- A segment of the screw that draws settled sludge sideways to a suction opening at the middle of a dredging head. These segments serve the robot's right half; 200 a year, five per robot.
- They are fixed to a tube of 60.3 mm outside diameter that turns at 70 rpm. The front of the screw moves downward, and the sludge must travel to the robot's left.
- Behind and below, a trough of 108 mm inside radius surrounds the screw. A stone must not wedge between them.
- Along the tube, and the 60 mm collar that carries it on from 332 mm, there is room from 30 mm to 359 mm off the middle.
- This half must move about 11 m³/h: 3 m/min into a layer 150 mm deep.
- A jam can put the drive's full 275 N m on one segment.
- Abrasive, wet, corrosive.

With the front going down, a left-hand helix pushes sludge from the right end toward the middle. The outside radius is 100 mm, 8 mm clear of the trough.

I choose a pitch of 128 mm. At 70 rpm that moves 0.15 m/s through an annulus of 286 cm², of which the sheet itself fills 7%: about 14 m³/h when full, so 11 m³/h needs it roughly three-quarters full. Five half turns of 64 mm cover 320 mm and, with the last cut a little short, fit the room.

Half a turn per piece means a flat laser-cut blank, pressed to its pitch in one simple tool, that can be set on the tube from the side. It stops 1° short of the half turn to leave a root gap for the weld to the next piece, and its inner edge clears the tube by 0.2 mm. The sheet is 8 mm 304, which welds straight to a stainless tube.

The thickness comes from a jam. Spread evenly over one half turn, with a friction of 0.3, the 275 N m press on its face with 0.46 MPa. Reckoned as a flat ring held at the tube, a 4 mm sheet would see about 700 MPa there, and 304 yields at 210 MPa. At 8 mm this comes down to about 176 MPa. At the tube, such a sheet measures 9.6 mm along the axis, so that five whole pieces in a row would take up 329.3 mm, and the room is 329 mm. So the first is set with the middle of its sheet 35 mm off the head's middle, and the last loses 10° at its outer end; the five then reach from 30 mm to 356 mm.

The model, in FreeCAD, shows one of the first four pieces; `make_right_flight(last=True)` gives the fifth, with its 10° cut:

```python
"""Right flight. Z runs along the tube, away from the head's middle; z = 0 is the middle of the sheet's thickness at the piece's inner end."""

import FreeCAD as App
import Part
from FreeCAD import Vector
from math import hypot, pi

SIDES = (-1, 1)  # the sheet's lower and upper face
AUGER_R = 100
CORE_D = 60.3
FLIGHT_T = 8  # for a jam on one piece
FLIGHT_PITCH = 128


def outline(*points):
    """Closed wire in the XZ plane"""
    corners = [Vector(x, 0, z) for x, z in points]
    return Part.makePolygon(corners + corners[:1])


def flight_faces(inner, outer):
    """A flight's two faces in section: sheet of even thickness measures more along the axis where the helix is steep."""
    radii = [inner + (outer - inner) * k for k in (0, 0.15, 0.4, 1)]
    return [[(r, side * FLIGHT_T / 2 * hypot(1, FLIGHT_PITCH / (2 * pi * r))) for r in radii] for side in SIDES]


def screwed(section, left_hand, turns):
    helix = Part.makeHelix(FLIGHT_PITCH, FLIGHT_PITCH * turns, AUGER_R, 0, left_hand)
    return Part.Wire(helix).makePipeShell([outline(*section)], True, True)  # solid, Frenet


FLIGHT_ROOT, FLIGHT_GAP, LAST_CUT = CORE_D / 2 + 0.2, 1, 10  # the gap and the cut in degrees


def flight(left_hand, cut=0):
    """Half a turn, less the weld's root gap and the cut at the outer end"""
    lower, upper = flight_faces(FLIGHT_ROOT, AUGER_R)
    return screwed(lower + upper[::-1], left_hand, (180 - FLIGHT_GAP - cut) / 360)


def make_right_flight(last=False):
    """last: the outermost of the five, cut short to fit the room."""
    return flight(True, LAST_CUT if last else 0)


result = make_right_flight()
Part.show(result)
```
